A laboratory robot reads the counter of a hand pipette with a small camera on its column. This part holds the camera and aims it.

1. It is bonded into an upright oval opening, 31.4 x 50.8 mm, in a flat wall 3 mm thick. The opening runs on through two ribs in front of the wall, so the pod must stay within its oval there too: one rib, almost 20 mm high, stands on the side to which the camera looks and is hollowed further for the view; the other, 7 mm high, crosses the lower half.
2. The camera looks level, turned 35° sideways from the wall's normal.
3. The camera's board is 41 x 12 x 2 mm with round ends, and stands upright. Measured from its centre, the lens (4 mm across) is 5 mm down, a 9 x 9 x 4 mm lamp is 14 mm up, and holes for 2.2 x 6.5 mm tapping screws are 4.5 mm up and 17 mm down.
4. Keep a 70° cone in front of the lens free.
5. Stand out at most 25 mm from the wall.
6. The front is wiped with ethanol. Make 150 a year.

The slanted face on a straight plug would need an awkward mould, and 150 a year would not repay it. I laser-sinter it in PA12 and paint it.

The body is a 30 x 50 mm oval along the camera's axis, trimmed to 31 x 50.4 mm to leave at least 0.2 mm for glue. Its front thus faces 35° sideways, and the camera is aimed once the pod is seated. At its farthest edge it stands about 20 mm out from the wall.

The slanted body alone would not close the opening, and ethanol could run in. Set 2.5 mm further from the side to which the camera looks, it would leave a gap there of 2.4 mm at the wall's front and 4.5 mm at its back; on the other side the board's slot would break out through the flank near both its ends, up to 1.7 mm in front of the wall. So the pod fills the 31 x 50.4 mm oval through the wall's full 3 mm, all but the slot, and the slanted body with its slot and openings sits those 2.5 mm nearer the side to which the camera looks. That leaves 1.1 mm of flank beside the slot at the wall's front. The slot breaks out only 1.9 mm behind that front, so the glue must run all round ahead of it.

On the side to which the camera looks, the recess in the pod's front stops 1.2 mm short of the flank, which keeps a rim. The lens, too, stands 2.5 mm nearer the high rib, so I ask the column's designer to move that rib's hollow for the view 2.5 mm the same way.

The board drops in from behind into a 43 x 13 mm slot and bears on a floor 6 mm thick. Through that floor go a 9.6 mm square window for the lamp and a conical opening for the lens, from 4.4 to 14 mm across. The cone opens at 77°, so it stays outside the view. The pilot holes are 1.7 mm wide and 5 mm deep: the screws reach 4.5 mm, and 1 mm of skin stays closed.

The part in CadQuery (millimetres):

```python
"""Camera pod. Aims the camera and its lamp at the counter of a hand pipette.

Drawn in its place on the column: z is up, the wall's front lies at y = -25 and faces -y,
and the opening is centred on x = -28, z = 374.
"""

from math import cos, radians, sin
import cadquery as cq

WALL = 3
SCOOP_Y = -25
POD = cq.Plane(
    origin=(-23.5, -35, 374),
    xDir=(cos(radians(35)), sin(radians(35)), 0),
    normal=(sin(radians(35)), -cos(radians(35)), 0),
)
POD_SIZE, POD_RIM, POD_FLOOR, LENS_AT, LAMP_AT, POD_SCREWS = (15, 25), 2, 6, -5, 14, (4.5, -17)


def pod_seat(grow):
    return cq.Workplane("XZ", origin=(POD.origin.x - 4.5, SCOOP_Y + WALL, POD.origin.z)).ellipse(
        POD_SIZE[0] + 0.5 + grow, POD_SIZE[1] + 0.2 + grow
    )


pod = (
    cq.Workplane(POD)
    .workplane(offset=POD_RIM)
    .ellipse(*POD_SIZE)
    .extrude(-30)
    .union(pod_seat(1).extrude(WALL))  # closes the opening through the wall
    .intersect(pod_seat(0).extrude(30))
)

recess = (
    cq.Workplane(POD)
    .ellipse(*(r - POD_RIM for r in POD_SIZE))
    .extrude(POD_RIM)
    .intersect(pod_seat(-1.2).extrude(30))  # keeps a rim where the body is trimmed
)
slot = cq.Workplane(POD).workplane(offset=-POD_FLOOR).slot2D(43, 13, 90).extrude(-30)
lamp = cq.Workplane(POD).center(0, LAMP_AT).rect(9.6, 9.6).extrude(-POD_FLOOR)
lens = cq.Workplane(
    obj=cq.Solid.makeCone(2.2, 7, POD_FLOOR, POD.toWorldCoords((0, LENS_AT, -POD_FLOOR)), POD.zDir)
)
screws = (
    cq.Workplane(POD)
    .workplane(offset=-POD_FLOOR)
    .pushPoints([(0, v) for v in POD_SCREWS])
    .circle(1.7 / 2)
    .extrude(5)
)

result = pod.cut(recess).cut(slot).cut(lamp).cut(lens).cut(screws)
```
